Air from a robot vacuum's filter has to reach the fan and then leave through the floor: about 3 L/s at up to 1 kPa. All positions are from the robot's centre and the floor. The dust bin's rear face leans 1.5 degrees, stands at y −37.3 at z 40, and has its outlet of 60 x 16 there; a sponge seal 2 thick works at 1.4. The impeller, 58 across, turns anticlockwise seen from above about (0, −93), between z 23.5 and 32.2, and draws from below. A separate cover with the motor closes the top at z 33 and is screwed to the chassis. The chassis floor is at z 14, with a sponge strip 1.5 thick on it and three supports at z 21. The exhaust grille is 19 x 15.4, centred on (51, −103.6) and turned 23 degrees.

One moulding can carry the whole air path if the chassis floor serves as its missing wall. I make it in ABS with 1.8 walls; the air that touches it is cool.

Behind the bin stands a chamber of 76 x 19, up to z 60, whose front face leans with the bin's so that the seal is squeezed evenly. From its foot a passage 44 wide runs back under the fan. It is open below, and the floor leaves it 7 high: 3 L/s through 311 mm² is 9.6 m/s. Its foot ends at z 15, which squeezes the sponge strip from 1.5 to 1.

A 24 mm hole leads up to the impeller. The casing round it is a plain circle of radius 34.5, set 3.5 behind the fan's axis. The gap grows from 2 in front to 9 behind, where the air leaves by a duct 16 wide and turns down a chute to the grille. The cover clamps the housing, so it needs no screws of its own.

The part in CadQuery (millimetres):

```python
"""Fan housing. A chamber behind the filter, a passage under the scroll, the scroll, and a chute down to the exhaust grille. The chassis floor closes the passage."""

from math import radians, tan
import cadquery as cq

WALL = 1.8
DRAFT = 0.6
FLOOR_Z = 14.0
BIN_Y = -4.0
BIN_W = 68.0
BIN_TOP_Z = 67.5
BIN_DRAFT = 1.5
OUTLET_L, OUTLET_H, OUTLET_Z = 60.0, 16.0, 40.0
GASKET_GAP = 1.4
FAN_Y, SCROLL_Y, SCROLL_R, SCROLL_Z, SCROLL_TOP_Z = -93.0, -96.5, 34.5, 21.0, 33.0
FAN_FOOT_Z = 15.0
EXHAUST_L, EXHAUST_W, EXHAUST_TURN, CHUTE_L = 54.0, 16.0, 23, 19.0
CHAMBER, CHAMBER_Z, PLENUM_W = (76.0, 19.0), 60.0, 48.0
INLET_D = 24.0


def lean(height, angle=DRAFT):
    return height * tan(radians(angle))


BIN_BACK_Y = BIN_Y - BIN_W / 2 + lean(BIN_TOP_Z - OUTLET_Z, BIN_DRAFT)  # the bin's rear face at the outlet
CHAMBER_Y = BIN_BACK_Y - GASKET_GAP + lean(OUTLET_Z - SCROLL_Z, BIN_DRAFT) - CHAMBER[1] / 2
PLENUM_L = CHAMBER_Y - FAN_Y + 19
EXHAUST = cq.Location((0, SCROLL_Y, 0), (0, 0, 1), EXHAUST_TURN) * cq.Location((0, EXHAUST_W / 2 - SCROLL_R, 0))  # where the outlet leaves the scroll, along X
CHUTE = EXHAUST * cq.Location((EXHAUST_L - CHUTE_L / 2 - 0.3, 0, 0))
CHAMBER_AT = cq.Location((0, CHAMBER_Y, 0))
PLENUM_AT = cq.Location((0, CHAMBER_Y - PLENUM_L / 2, 0))


def block(at, x, y, z0, z1, r=0.0, draft=DRAFT):
    """A rib, lug or pocket, x by y, with corners of radius r."""
    outline = cq.Sketch().rect(x, y)
    if r:
        outline = outline.vertices().fillet(r)
    return cq.Workplane(cq.Plane(at)).workplane(offset=z0).placeSketch(outline).extrude(z1 - z0, taper=draft)


def scroll(grow, z0, z1):
    """A round casing set off the impeller's axis, with its outlet to the right."""
    plane = cq.Plane(EXHAUST * cq.Location((0, 0, z0)))
    length, width = EXHAUST_L + grow, EXHAUST_W + 2 * grow
    casing = (
        cq.Workplane(plane)
        .center(0, SCROLL_R - EXHAUST_W / 2)
        .circle(SCROLL_R + grow)
        .extrude(z1 - z0, taper=DRAFT)
    )
    # the outlet starts square at the casing's axis, only its sides and far end have draft
    outlet = (
        cq.Workplane(plane)
        .rect(2 * length, width)
        .extrude(z1 - z0, taper=DRAFT)
        .intersect(cq.Workplane(plane).box(2 * length, 2 * width, 100, centered=(False, True, True)))
    )
    return casing.union(outlet)


housing = (
    scroll(WALL, SCROLL_Z, SCROLL_TOP_Z)
    .union(block(CHAMBER_AT, *CHAMBER, SCROLL_Z, CHAMBER_Z, 2.8, BIN_DRAFT))
    .union(block(CHAMBER_AT, *CHAMBER, SCROLL_Z, FAN_FOOT_Z, 2.8))
    .union(block(PLENUM_AT, PLENUM_W, PLENUM_L, SCROLL_Z, SCROLL_Z + WALL, 2.8, 0))
    .union(block(PLENUM_AT, PLENUM_W, PLENUM_L, SCROLL_Z, FAN_FOOT_Z, 2.8))
)

# the passage, the chamber and the scroll, hollowed
housing = (
    housing
    .cut(block(PLENUM_AT, PLENUM_W - 2 * WALL, PLENUM_L - 2 * WALL, SCROLL_Z, FLOOR_Z, 1, -DRAFT))
    .cut(block(CHAMBER_AT, CHAMBER[0] - 2 * WALL, CHAMBER[1] - 2 * WALL, SCROLL_Z, FLOOR_Z, 1, -DRAFT))
    .cut(block(CHAMBER_AT, CHAMBER[0] - 2 * WALL, CHAMBER[1] - 2 * WALL, SCROLL_Z, CHAMBER_Z - WALL, 1, BIN_DRAFT))
    .cut(scroll(0, SCROLL_TOP_Z, SCROLL_Z + WALL))
)

# the chute
housing = (
    housing
    .union(block(CHUTE, CHUTE_L + 2 * WALL + 0.6, EXHAUST_W + 2 * WALL, SCROLL_Z, FLOOR_Z + 0.1))
    .cut(block(CHUTE, CHUTE_L, EXHAUST_W - 0.6, SCROLL_Z, FLOOR_Z, 1, -DRAFT))
    .cut(block(CHUTE, CHUTE_L, EXHAUST_W - 0.6, SCROLL_Z, SCROLL_Z + WALL, 1, 0))
)

# the fan's inlet, and the opening towards the bin
inlet = cq.Workplane("XY", origin=(0, FAN_Y, SCROLL_Z)).circle(INLET_D / 2).extrude(WALL)
opening = (
    cq.Workplane("XZ", origin=(0, CHAMBER_Y, OUTLET_Z))
    .placeSketch(cq.Sketch().rect(OUTLET_L, OUTLET_H).vertices().fillet(3))
    .extrude(CHAMBER_Y - BIN_BACK_Y)
)
housing = housing.cut(inlet).cut(opening)

result = housing
```
